Left wing of a VTOL drone, with a lift motor and a landing leg. x is aft of the nose, y outboard, z up, in mm.

- Root y 70, x 213 to 372.4; tip y 355, x 213 to 338.2; 12 % thick, chord at z 88.5.
- Carbon tubes from the pod at z 91.3: 8 mm at x 262 to y 235, 6 mm at x 304 to y 167.
- Pod sockets 9.3 wide, 5.3 high, 12.4 deep at x 228, z 89.2 and x 319.5, z 90.5; vertical M2.5 screws at y 64.
- Electrical plug 18 x 8, 9 long, at x 244.5, z 91.3.
- Motor boom: spigot 14 x 13.4 x 20, entering aft at x 211, y 179, z 91.2. Thrust 6.2 N at x 156.
- Leg: oval 16 x 11, 18 deep from z 65, at x 223, y 179. 64 N, leaning 27°.
- Aileron hinge (321.3, 192) to (317.8, 333), 1.5 mm rod.
- Servo cover 33.5 x 37.5 underneath, from 18.5 ahead of the hinge, y 192.5 to 230; two 1.7 mm thread-forming screws from below, 35.3 ahead of the hinge, 3.2 in from the cover's inboard and outboard ends.
- Wing tip: two 4 mm pegs, x 235 and 290.
- Lift 21 N at y 190. -10 to 60 °C. 100 a year.

The tubes take the bending, so the panel can be a thin shell that passes load into them. I sinter it in PA12 with a 0.8 mm skin and five ribs. Two ribs, at y 167.5 and 190.4, stand either side of the motor boom and leg, where the concentrated loads come in. A fairing 22.4 mm wide holds the boom's socket, and the leg's runs up into it through a collar below.

Ribs carry collars with funnels, because the tubes are pushed in blind. Each tube ends 7 mm deep in a closed collar with 1.5 mm behind it, since nylon shrinks more than carbon in the cold.

At the root, two tongues of 9 x 12 x 5 mm enter the pod's sockets and take inserts for the screws. At the tip, one peg hole is round and the other is a slot of 4.3 x 5.5 mm along the chord, so scatter in the peg spacing doesn't jam the joint.

Lightening windows in the ribs and both ends also let out the powder, and those in the ribs pass the cables.

The model, in FreeCAD:

```python
"""Wing left: the right wing is drawn and then mirrored. y runs to the right here, so the finished panel's seams lie at y -70 and -355; the brief's y, outboard, is the opposite of this one."""

import math
import FreeCAD as App
import Part
from FreeCAD import Vector

SKIN = 0.8  # wall of wings and tail
EDGE = 0.9  # thickness of trailing edges
FIT = 0.3  # play of a printed socket on what it takes
GAP = 0.5  # between printed faces that move
LEAD_IN = 0.3  # chamfer at the mouth of a socket
WING_Z = 88.5
WING_LE, WING_TE, WING_TAPER = 213, 380.8, 0.12  # the trailing edge comes forward by WING_TAPER a mm of span
WING_THICK, WING_CAMBER = 0.12, 0.02
ROOT_Y, TIP_Y = 70, 355  # seams of the panel
ROTOR_Y = 179
BOOM_TOP, FAIRING_LOW = 10.9, -11
FAIRING = [(211, 19.4, FAIRING_LOW, BOOM_TOP, 3.6), (215, 21.2, FAIRING_LOW, BOOM_TOP, 4.3), (221, 22.4, FAIRING_LOW, BOOM_TOP, 5),
           (234, 22.4, FAIRING_LOW, BOOM_TOP, 5), (243, 21.4, -9.6, BOOM_TOP, 5), (251, 18, -7, 10, 5), (256, 13, -4.5, 8, 4)]
AILERON = ((321.3, 192), (317.8, 333))


def between(a, b, share):
    return a + (b - a) * share


def foil_heights(share, thick):
    """Camber and half thickness of the wing section at a share of its chord."""
    camber = thick * WING_CAMBER / WING_THICK * (1 - ((share - 0.4) / (0.4 if share < 0.4 else 0.6)) ** 2)
    half = 5 * thick * (0.2969 * math.sqrt(share) - 0.126 * share - 0.3516 * share**2 + 0.2843 * share**3 - 0.1036 * share**4)
    return camber, half + EDGE / 2 * share


def foil(y, nose, tail, thick, wall=0.0):
    """The wing section at y; with a wall, the room inside it."""
    end = 1.0
    while wall and foil_heights(end, thick)[1] < wall + 0.6:
        end -= 0.002

    points = []
    for step in range(-13, 14):
        share = end * (1 - math.cos(step * math.pi / 26))
        camber, half = foil_heights(share, thick)
        x = between(nose, tail, share)
        if wall:
            x += 1.5 * wall * max(1 - share / 0.3, 0) ** 2
            half -= 1.02 * wall * (math.tanh(half / (1.3 * wall)) if share < 0.3 else 1)
        points.append(Vector(x, y, WING_Z + camber + math.copysign(half, step)))
    curve = Part.BSplineCurve()
    curve.interpolate(Points=points, Parameters=[float(i) for i in range(27)])
    return Part.Wire([curve.toShape(), Part.LineSegment(points[-1], points[0]).toShape()])


def wing_te(y):
    return WING_TE - WING_TAPER * abs(y)


def wing_foil(y, wall=0.0):
    return foil(y, WING_LE, wing_te(y), WING_THICK * (wing_te(y) - WING_LE), wall)


def wing_heights(x, y):
    """Height of the wing's middle at a place, and its half thickness there."""
    chord = wing_te(y) - WING_LE
    camber, half = foil_heights((x - WING_LE) / chord, WING_THICK * chord)
    return WING_Z + camber, half


def wing(wall=0.0):
    return Part.makeLoft([wing_foil(y, wall) for y in (ROOT_Y + 1.25 * wall, TIP_Y - 1.25 * wall)], True, True)


def rounded_rectangle(x, y, z, wide, high, corner):
    """An upright rectangle across the x axis, with round corners."""
    arcs = []
    for turn, side, up in ((-90, 1, -1), (0, 1, 1), (90, -1, 1), (180, -1, -1)):
        middle = Vector(x, y + side * (wide / 2 - corner), z + up * (high / 2 - corner))
        angles = [math.radians(turn + step) for step in (0, 45, 90)]
        arcs.append([middle + Vector(0, corner * math.cos(a), corner * math.sin(a)) for a in angles])
    edges = []
    for arc, following in zip(arcs, arcs[1:] + arcs[:1]):
        edges += [Part.Arc(*arc).toShape(), Part.LineSegment(arc[2], following[0]).toShape()]
    return Part.Wire(edges)


def boom_body(rows, wall=0.0, y=0.0):
    sections = [rounded_rectangle(x, y, WING_Z + (low + high) / 2, wide - 2 * wall, high - low - 2 * wall, corner - wall)
                for x, wide, low, high, corner in rows]
    return Part.makeLoft(sections, True, True).removeSplitter()


SEAM = 0.3  # round the covers
SPAR_Z = WING_Z + 2.8
SPARS = {"main": (262, 8, 7, 235), "rear": (304, 6, 5, 167)}  # x, outside, bore, reach to each side
SPAR_SEAT, SPAR_ROOM, SPAR_FLOOR = 7, 1.5, 1  # a spar's end lies so deep in a blind collar; room behind a spar or rod, for the nylon to shrink in the cold; the collar's floor
FUNNEL = (3, 4)  # leads a spar into each collar that it meets blind: reach and length
RIB, WING_RIBS = 0.85, (119, 167.5, 190.4, 235.8, 295)
ROOT_SCREWS, ROOT_SCREW_Y = (228, 319.5), 64
TONGUE = (9, 12, 5)  # along the chord, long, high
PLUG_X, PLUG = 244.5, (18, 9, 8)  # wing plug: along the chord, long, high
TIP_PEGS, PEG = (235, 290), (4, 4.5)
PEG_SLOT, PEG_COLLAR = 1.2, (0.95, 3)  # the rear peg's hole is so much longer along the chord; wall and length of the collar round each hole
ROOT_WINDOWS = [(283, 25, 12), (339, 24, 4.5)]  # x, long, high: they lighten the root ribs and let the powder out
TIP_WINDOW_AT, TIP_WINDOW = (sum(TIP_PEGS) / 2, WING_Z + 2.4), (42, 8.5)
SPIGOT, SPIGOT_RISE = (14, 13.4, 20), 2.7  # front boom in its fairing: wide, high, long
SKID_X = 223
SKID_TOP = (16, 11)
SKID_SEAT = 18
SKID_Z, SKID_COLLAR = 65, (0.85, 1.4)  # the socket's mouth, and its wall there and at the root
HINGE_BORE = 1.8
HINGE_SEAT = 8
SMALL_SERVO_WIDE = 8.5
AILERON_HORN = 221  # y
COVER_X, COVER_SPAN, COVER_SCREWS = (-52, -18.5), (-28.5, 9), (-25.3, 5.8)  # from the hinge, and along it from the horn
PILOT = 1.3  # holes for thread-forming screws

TALL = (0, 250)
OUT = Vector(0, 1, 0)
IN = Vector(0, -1, 0)


def block(x, y, z):
    """A box between the limits given for each axis."""
    return Part.makeBox(abs(x[1] - x[0]), abs(y[1] - y[0]), abs(z[1] - z[0]), Vector(min(x), min(y), min(z)))


def round_bar(d, start, end):
    way = Vector(*end) - Vector(*start)
    return Part.makeCylinder(d / 2, way.Length, Vector(*start), way)


def slot(x, y, z, long, high):
    """The outline of a slot along the chord, at y."""
    r, reach = high / 2, (long - high) / 2
    a, b = Vector(x - reach, y, z - r), Vector(x + reach, y, z - r)
    c, d = Vector(x + reach, y, z + r), Vector(x - reach, y, z + r)
    return Part.Wire([Part.LineSegment(a, b).toShape(), Part.Arc(b, Vector(x + reach + r, y, z), c).toShape(),
                      Part.LineSegment(c, d).toShape(), Part.Arc(d, Vector(x - reach - r, y, z), a).toShape()])


def slot_bar(x, y, z, long, high):
    """A slot between two limits of y."""
    return Part.Face(slot(x, y[0], z, long, high)).extrude(Vector(0, y[1] - y[0], 0))


def lead_in(d, mouth, inward):
    """The cone that chamfers a bore's mouth."""
    return Part.makeCone(d / 2 + LEAD_IN + 0.1, d / 2 - 0.1, LEAD_IN + 0.2, Vector(*mouth) - inward * 0.1, inward)


def funnel(d, throat, size=FUNNEL):
    """A hollow cone that widens towards the root from the throat of a bore."""
    reach, long = size
    outline = [(d / 2, 0), (d / 2 + 1, 0), (d / 2 + reach + 1, long), (d / 2 + reach, long), (d / 2, 0)]
    throat = Vector(*throat)
    return Part.Face(Part.makePolygon([throat + Vector(r, -h, 0) for r, h in outline])).revolve(throat, IN, 360)


def oval(size, grow, x, y, z):
    """A level ellipse, grown all round."""
    return Part.Wire([Part.Ellipse(Vector(x, y, z), size[0] / 2 + grow, size[1] / 2 + grow).toShape()])


def oval_bar(size, grow, x, y, z):
    """An upright oval between two heights, grown all round."""
    return Part.Face(oval(size, grow, x, y, z[0])).extrude(Vector(0, 0, z[1] - z[0]))


def skid_collar(x, y, top):
    """The outside of a skid's socket, which thickens from its mouth upward."""
    return Part.makeLoft([oval(SKID_TOP, FIT / 2 + wall, x, y, z) for wall, z in zip(SKID_COLLAR, (SKID_Z, top))], True, True)


def about(middle, size):
    return middle - size / 2, middle + size / 2


def tongue_z(x):
    return wing_heights(x, ROOT_SCREW_Y)[0] - 0.6


def root_window(x, long, high):
    """A slot through the ribs on both sides of a wing's seam."""
    return slot_bar(x, about(ROOT_Y, 4), wing_heights(x, ROOT_Y)[0], long, high)


class Surface:
    """An aileron of the right side. In its plane, z runs outboard along the hinge, x aft and y down."""

    def __init__(self, ends, heights, radii, horn_y):
        start, end = (Vector(x, y, z) for (x, y), z in zip(ends, heights))
        self.long, self.radii = (end - start).Length, radii
        self.way = (end - start).normalize()
        x_dir = (Vector(1, 0, 0) - self.way * self.way.x).normalize()
        self.plane = App.Placement(start, App.Rotation(x_dir, self.way.cross(x_dir), self.way, "ZXY"))
        self.horn_at = round((horn_y - start.y) / self.way.y, 1)

    def place(self, shape):
        return shape.transformed(self.plane.toMatrix())

    def radius(self, along):
        return between(*self.radii, along / self.long)

    def cove(self, grow=0.0):
        """What the surface takes out of its wing, grown by a wall."""
        sections = []
        for along in (-GAP - 2 * grow, self.long + GAP + 2 * grow):
            radius = self.radius(along) + GAP
            lip, radius = 0.62 * radius + grow, radius + grow
            high = math.sqrt(radius**2 - lip**2)
            corners = [Vector(x, y, along) for x, y in ((-lip, high), (-lip, 15), (60, 15), (60, -15), (-lip, -15), (-lip, -high))]
            edges = [Part.Arc(corners[-1], Vector(-radius, 0, along), corners[0]).toShape()]
            edges += [Part.LineSegment(a, b).toShape() for a, b in zip(corners, corners[1:])]
            sections.append(Part.Wire(edges))
        return self.place(Part.makeLoft(sections, True, True))


aileron = Surface(AILERON, [wing_heights(*end)[0] for end in AILERON], [wing_heights(*end)[1] for end in AILERON], AILERON_HORN)
AILERON_ROD_END = (TIP_Y - 0.3 - AILERON[0][1]) / aileron.way.y
COVER_Y = SMALL_SERVO_WIDE / 2  # the cover's inner face, below the hinge


def cover_zone(grow, ends=0.0):
    span = [aileron.horn_at + along + way * (grow + ends) for along, way in zip(COVER_SPAN, (-1, 1))]
    return (COVER_X[0] - grow, COVER_X[1] + grow), span


COVER_SCREW_AT = [(sum(COVER_X) / 2, aileron.horn_at + along) for along in COVER_SCREWS]


def wing_rib(y):
    """A rib with two or three lightening holes, which are also the ways for cables and powder, and collars with funnels for the spars that reach it."""
    rib = block(about(WING_LE + 80, 180), about(y, RIB), about(WING_Z, 40))
    for front, back in ((220, 254), (270, 297), (311, wing_te(y) - 27)):
        if back - front > 12 and y < AILERON[0][1] - 5 or front < 300:
            middle, half = wing_heights(front + 3 if front < 250 else back - 3, y)
            rib = rib.cut(slot_bar((front + back) / 2, about(y, 2), middle + 0.3, back - front, 2 * half - 4.2))
    for x, d, _, reach in SPARS.values():
        if y < reach + 1:
            throat = (x, min(y - 1, reach - SPAR_SEAT), SPAR_Z)
            back = y + 0.8 if y < reach else reach + SPAR_ROOM + SPAR_FLOOR
            rib = rib.fuse([round_bar(d + FIT + 2, throat, (x, back, SPAR_Z)), funnel(d + FIT, throat)])
    return rib


def peg_outlines(grow, y):
    """The outlines of the holes for the tip's pegs, grown all round: a round one in front locates the tip, and a slot behind it sets its incidence."""
    front, rear = ((x, wing_heights(x, TIP_Y)[0]) for x in TIP_PEGS)
    d = PEG[0] + FIT + 2 * grow
    return [Part.Wire([Part.Circle(Vector(front[0], y, front[1]), OUT, d / 2).toShape()]),
            slot(rear[0], y, rear[1], PEG_SLOT + d, d)]


def peg_holes(grow, deep):
    return [Part.Face(outline).extrude(IN * deep) for outline in peg_outlines(grow, TIP_Y)]


def peg_lead_ins():
    outlines = zip(peg_outlines(LEAD_IN, TIP_Y), peg_outlines(-LEAD_IN, TIP_Y - 2 * LEAD_IN))
    return [Part.makeLoft(list(pair), True, True) for pair in outlines]


def make_wing_right():
    boom_x, (spigot_wide, spigot_high, spigot_long) = FAIRING[0][0], SPIGOT
    spigot_z = WING_Z + SPIGOT_RISE
    on_hinge = lambda *limits: aileron.place(block(*limits))
    (frame_x, frame_span), (seat_x, seat_span), (open_x, open_span) = cover_zone(1.4), cover_zone(SEAM), cover_zone(-2, -3.8)
    panel = wing().fuse(boom_body(FAIRING, y=ROTOR_Y))
    panel = panel.fuse(skid_collar(SKID_X, ROTOR_Y, WING_Z + FAIRING_LOW + 2))

    # the hollow, less ribs, sockets and the frame of the servo's cover
    fairing_room = boom_body(FAIRING, 1, ROTOR_Y).common(
        block((SKID_X + SKID_TOP[0] / 2 + 1.3, FAIRING[-2][0] - 1), (0, TIP_Y), (0, WING_Z + 2)))
    room = wing(SKIN).fuse(fairing_room).cut(aileron.cove(SKIN))
    room = room.cut([wing_rib(y) for y in WING_RIBS])
    room = room.cut([block((200, boom_x + spigot_long + 0.5), about(ROTOR_Y, spigot_wide + 2.2), TALL),
                     block(about(PLUG_X, PLUG[0] + 2), (0, ROOT_Y + 5), about(SPAR_Z, PLUG[2] + 2)),
                     *(block(about(x, 1), (0, ROOT_Y + 8), TALL) for x in ROOT_SCREWS),
                     *peg_holes(*PEG_COLLAR),
                     *(round_bar(d + 2.2, (x, 0, SPAR_Z), (x, ROOT_Y + 6, SPAR_Z)) for x, d, _, _ in SPARS.values())])
    room = room.cut([on_hinge(frame_x, (COVER_Y - 1.1, 15), frame_span),
                     *(on_hinge((-2.4, 2.4), (-15, 15), span) for span in ((-HINGE_SEAT - 1.5, -1), (aileron.long + 1, aileron.long + HINGE_SEAT)))])
    room = room.cut([aileron.place(round_bar(4.4, (x, COVER_Y - 5, along), (x, COVER_Y, along))) for x, along in COVER_SCREW_AT])
    panel = panel.cut(room)
    panel = panel.cut(aileron.cove())

    # root tongues, with holes for their inserts
    tongues = []
    for x in ROOT_SCREWS:
        tongue = block(about(x, TONGUE[0]), (ROOT_Y - TONGUE[1], ROOT_Y + 0.5), about(tongue_z(x), TONGUE[2]))
        end_edges = [e for e in tongue.Edges if e.CenterOfMass.y < ROOT_Y - TONGUE[1] + 0.01]
        tongues.append(tongue.makeChamfer(2 * LEAD_IN, end_edges))
    panel = panel.fuse(tongues)
    panel = panel.cut([round_bar(3.5, (x, ROOT_SCREW_Y, 80), (x, ROOT_SCREW_Y, 100)) for x in ROOT_SCREWS])

    # sockets for the boom, the skid, the plug, the spars, the tip's pegs and the hinge rod
    panel = panel.cut([block((boom_x - 1, boom_x + spigot_long + 2), about(ROTOR_Y, spigot_wide + FIT), about(spigot_z, spigot_high + FIT)),
                       oval_bar(SKID_TOP, FIT / 2, SKID_X, ROTOR_Y, (SKID_Z - 1, SKID_Z + SKID_SEAT)),
                       block(about(PLUG_X, PLUG[0] + FIT), (ROOT_Y - 1, ROOT_Y + 12), about(SPAR_Z, PLUG[2] + FIT)),
                       *(round_bar(d + FIT, (x, ROOT_Y - 1, SPAR_Z), (x, reach + SPAR_ROOM, SPAR_Z)) for x, d, _, reach in SPARS.values()),
                       *peg_holes(0, PEG[1] + GAP),
                       aileron.place(round_bar(HINGE_BORE, (0, 0, -HINGE_SEAT), (0, 0, AILERON_ROD_END + 2)))])
    panel = panel.cut([*(lead_in(d + FIT, (x, ROOT_Y, SPAR_Z), OUT) for x, d, _, _ in SPARS.values()), *peg_lead_ins()])
    panel = panel.cut(slot_bar(TIP_WINDOW_AT[0], (TIP_Y + 1, TIP_Y - 2), TIP_WINDOW_AT[1], *TIP_WINDOW))  # lets the powder out
    panel = panel.cut([root_window(*window) for window in ROOT_WINDOWS])

    # seat and opening for the servo's cover
    panel = panel.cut([on_hinge(seat_x, (COVER_Y, 15), seat_span), on_hinge(open_x, (COVER_Y - 2, 15), open_span),
                       *(aileron.place(round_bar(PILOT, (x, COVER_Y - 6, along), (x, 15, along))) for x, along in COVER_SCREW_AT)])
    return max(panel.Solids, key=lambda solid: solid.Volume)


part = make_wing_right()

result = part.mirror(Vector(0, 0, 0), Vector(0, 1, 0))
Part.show(result)
```
